Three rotary switches stand one above the other on the side of a grinder's electrical cabinet, and each needs a small blank plate above it, to be marked later with the switch's name and positions in the buyer's language. The switches have square front plates of 64 mm at a pitch of 106 mm, which leaves a strip 42 mm high between them, and the cabinet's side is 104 mm deep with the switches on its middle line. The surface is flat painted sheet, touched by oily hands and wiped often; 600 plates are needed a year.

The plate is 34 mm high, so in the 42 mm strip it keeps 4 mm from the switch below and 4 mm from the one above. 

At 58 mm it is a little narrower than the switch plates, and it stays well clear of the cabinet's folded edges. That leaves room for a name and a row of positions.

Nothing loads it, so 0.5 mm of aluminium is enough. It lies nearly flush, where a wiping cloth doesn't catch, and it doesn't rust where the surface is scratched by marking. The corners are rounded by 2 mm so that they don't lift or cut.

It has no holes: it is glued, and the cabinet needs no extra drilling. The blanks are cut by laser from sheet, all three alike.

CAD program (CadQuery, mm):

```python
"""Legend plate."""

import cadquery as cq

result = cq.Workplane("XY").box(34, 58, 0.5, centered=(True, True, False)).edges("|Z").fillet(2)
```
